- Holds two insulated electrodes of nearly equal area facing a metal diaphragm, so that a circuit can compare centre and edge as the diaphragm bows.
- Datum: the shim on which the part's rim rests, 2.0 mm above the diaphragm. Shim bore 24 mm; the surrounding ring has a 27.1 mm bore above the datum.
- Electrode faces 0.15 mm from the diaphragm, which bows up to 0.06 mm towards them.
- A wave spring, 22 to 26.5 mm in diameter, presses on the rim 3.0 mm above the datum.
- Two contact springs, 1.6 mm in diameter with about 0.65 N each, press from above at a height of 2.5 mm: one on the axis, one 7.8 mm off it. The angle of the second is not controlled at assembly.
- Sealed vacuum, baked once; nothing may outgas.
- 1,000 a year.

An insulator that survives baking in a sealed vacuum and stays flat points to alumina. It is pressed and fired, ground where heights matter, then metallised. The shape has no undercuts, and the springs load it in compression.

The rim is 27 mm in diameter and 3 mm thick. A 22 mm plateau passes through the shim. On it stand two lands 0.15 mm high, whose faces are 1.85 mm below the rim and so 0.15 mm from the diaphragm. Both lie in one plane, so one grinding pass sets both gaps.

The centre land is 12 mm across, 113 mm². The ring land runs from 14.4 to 18.7 mm, 112 mm².

On the back, a 2.4 mm pocket takes the centre spring. A groove 2.4 mm wide on 7.8 mm radius takes the other at any angle. Both are 0.5 mm deep, which puts their floors at 2.5 mm. A plated 0.8 mm hole joins each to its electrode.

The model, in FreeCAD:

```python
"""Electrode disc. A centre and a ring electrode of equal area, plated through to a pocket and a ring groove, which meet their springs at any angle."""

import FreeCAD as App
import Part
from FreeCAD import Vector

EDGE = 0.3
FOIL = 0.3
SHELF_H, GAP = 1.7, 0.15
DISC_D, DISC_H, ELECTRODE_H, SPOT_D, RING_D = 27, 3, 0.15, 12, (14.4, 18.7)
ROOM_D = 22
DISC_Z = SHELF_H + FOIL
PIN_R = 7.8
CONTACT_POCKET = (2.4, 0.5)
VIA_D = 0.8
SIGNAL_PINS = [(0, 0), (0, PIN_R)]


def boss(d, z0, z1, x=0, y=0):
    return Part.makeCylinder(d / 2, z1 - z0, Vector(x, y, z0))


def rim(shape, d, *heights):
    """The circular edges of that diameter at those heights."""
    return [e for e in shape.Edges
            if isinstance(e.Curve, Part.Circle) and abs(e.Curve.Radius - d / 2) < 0.001
            and any(abs(e.Curve.Center.z - z) < 0.001 for z in heights)]


def ring(outer, inner, z0, z1):
    return boss(outer, z0, z1).cut(boss(inner, z0, z1))


face, (width, depth) = GAP - DISC_Z, CONTACT_POCKET

disc = boss(DISC_D, 0, DISC_H)
disc = disc.makeChamfer(EDGE, rim(disc, DISC_D, 0, DISC_H))

p = disc.multiFuse([
    boss(ROOM_D, face + ELECTRODE_H, 0),
    ring(RING_D[1], RING_D[0], face, 0),
    boss(SPOT_D, face, 0),
]).removeSplitter()

p = p.cut(boss(width, DISC_H - depth, DISC_H))
p = p.cut(ring(2 * PIN_R + width, 2 * PIN_R - width, DISC_H - depth, DISC_H))
for x, y in SIGNAL_PINS:
    p = p.cut(boss(VIA_D, face, DISC_H, x, y))

result = p.removeSplitter()
Part.show(result)
```
